A landing leg on a lunar lander is held sideways by rods, and this part is the body of one rod. It joins two bought M10 male rod ends whose eye centres are 370 mm apart. On each, the jam nut's face lies 32 mm from the eye's centre and the stud ends at 48 mm. A foot that catches on the ground can load the rod with up to 10 kN, in pull or push. The length needs fine setting when the leg is fitted. Eight are needed a year, for one landing in vacuum.

Push decides the diameter, because a slender rod buckles long before it crushes. Over 370 mm between pins, a 16 mm aluminium bar buckles at π² × 69,000 × 3,217 / 370² = 16 kN. A 14 mm bar would fail at 9.4 kN, below the load.

In pull, the weakest section is round the M10 thread. There 122 mm² of metal carries 82 MPa, well below the 276 MPa at which 6061-T6 yields.

The rod ends leave 370 − 2 × 32 = 306 mm for the body. It is sawn from round bar and tapped at both ends, with no other shaping. The studs reach 16 mm in, and the threads are 22 mm deep, so a rod end can also be screwed further in to set the length before its jam nut is tightened.

One end has a left-hand M10 thread, and its rod end and jam nut are bought left-hand to match. With two right-hand threads, turning the body would change nothing, and a rod end would have to be unbolted and turned by half turns, 0.75 mm each, for its eye to meet its bolt again. With opposite threads, both rod ends stay bolted, and turning the body sets the length without steps, by 2 × 1.5 = 3 mm a turn. A soft-jawed wrench then holds the round body while both jam nuts are tightened.

CAD program (CadQuery, mm):

```python
"""Brace."""

import math
import cadquery as cq

sin = lambda degrees: math.sin(math.radians(degrees))
cos = lambda degrees: math.cos(math.radians(degrees))
tan = lambda degrees: math.tan(math.radians(degrees))
PITCH = {3: 0.5, 4: 0.7, 5: 0.8, 6: 1, 8: 1.25, 10: 1.5, 12: 1.75, 14: 1.5, 16: 1, 30: 1.5}
CONE_TOP = 755
CONE_R = 526
CONE_LEAN = 20
FOOT_R = 1122
BALL_Z = 18
LEG_LEAN = 18
COLLAR_S = 354
COLLAR_H = 26
BRACE_EYE_R = 58
MOUNT_ANGLE = 14
MOUNT_Z = 535
KNEE_OUT = 134
BRACE_D = 16
ROD_END = {6: (9, 6.75, 20, 36, 24), 10: (14, 10.5, 28, 48, 32)}  # ball width, eye width, eye, to the stud's end, to the rod's end


def spot(place, point):
    return cq.Vector(*(place * cq.Location(cq.Vector(point))).toTuple()[0])


def cone_r(z):
    return CONE_R + (CONE_TOP - z) * tan(CONE_LEAN)


def on_cone(angle, z):
    """On the cone's outside: x runs round it, y up its slope."""
    plane = cq.Plane((cone_r(z), 0, z), (0, 1, 0), (cos(CONE_LEAN), 0, sin(CONE_LEAN)))
    return cq.Location((0, 0, 0), (0, 0, 1), angle) * cq.Location(plane)


STRUT = cq.Location((FOOT_R, 0, BALL_Z), (0, 1, 0), -LEG_LEAN)


def mount(side):
    return on_cone(side * MOUNT_ANGLE, MOUNT_Z)


def brace_pins(side):
    """The lower brace: at the collar, and at the knee."""
    knee = spot(mount(side), (0, 0, KNEE_OUT))
    seen = spot(STRUT.inverse, knee)
    out = cq.Vector(seen.x, seen.y, 0).normalized() * BRACE_EYE_R
    eye = spot(STRUT, (out.x, out.y, COLLAR_S + COLLAR_H / 2))
    return eye, knee


def rod_length(pins, d):
    return round((pins[1] - pins[0]).Length - 2 * ROD_END[d][4], 1)


def tap(d, depth):
    """The tool for a blind thread, down from z = 0. It has three pitches of drilled hole under it."""
    core, deep = tap_drill(d) / 2, depth + 3 * PITCH[d]
    end = [(d / 2, -depth), (core, -depth), (core, -deep), (0, -deep - core / tan(59))]
    return (
        cq.Workplane("XZ")
        .polyline([(0, 1.5), (d / 2, 1.5), *end])
        .close()
        .revolve(360, (0, 0), (0, 1))
    )


def tap_drill(d):
    return round(d - PITCH[d] + 0.001, 1)


d = BRACE_D
length = rod_length(brace_pins(1), 10)
thread = 10
depth = 22

tool = tap(thread, depth)
result = (
    cq.Workplane("XY")
    .circle(d / 2)
    .extrude(length)
    .cut(tool.translate((0, 0, length)))
    .cut(tool.rotate((0, 0, 0), (1, 0, 0), 180))  # the end at z = 0 is tapped left-hand, which doesn't show in a plain bore
)
```
